Where a circuit board leaves a shielded metal housing, a slot stays open above it. This piece closes the slot against radio noise and holds the board down.

- Slot: 12.4 mm wide, 0.8 mm high from the board's top to the housing, through a wall 1 mm thick.
- The board is 12.8 mm wide here and rests on the housing's lower half. It carries 10 Gb/s signal pairs on its surface, which must not be shorted.
- The piece is placed in the upper half while that lies upside down, and is pressed when the halves close.
- Housing at 0 to 70 °C.
- 30,000 a year, one per product.

A conductive gasket would close the slot but short the signal pairs, so the strip is an insulating silicone that absorbs microwaves. It is 1 mm thick in a 0.8 mm gap. The 20% squeeze presses the board onto the lower half and takes up small errors in height.

It is 12.2 mm long, which leaves 0.1 mm at each end for dropping it into the slot. Its width of 1 mm matches the wall, and the squeezed silicone can bulge a little to the front and back. The corners are rounded to 0.2 mm.

The shape is a plain flat bar, so a die cuts it from 1 mm sheet without a mould. The die is machined from solid steel, since a steel rule can't be bent to 0.2 mm corners round a bar only 1 mm wide.

The part in CadQuery (millimetres):

```python
"""Card strip. Presses the card onto the lower shell, and fills the slot over it."""

import cadquery as cq

WALL = 1
NECK_W = 12.8
LEDGE = 0.3
STRIP_W, STRIP_T, STRIP_R = NECK_W - 2 * LEDGE, 1, 0.2
length = WALL
width = STRIP_W
thickness = STRIP_T
r = STRIP_R

result = (
    cq.Workplane("XY")
    .rect(length, width)
    .extrude(thickness)
    .edges("|Z")
    .fillet(r)
)
```
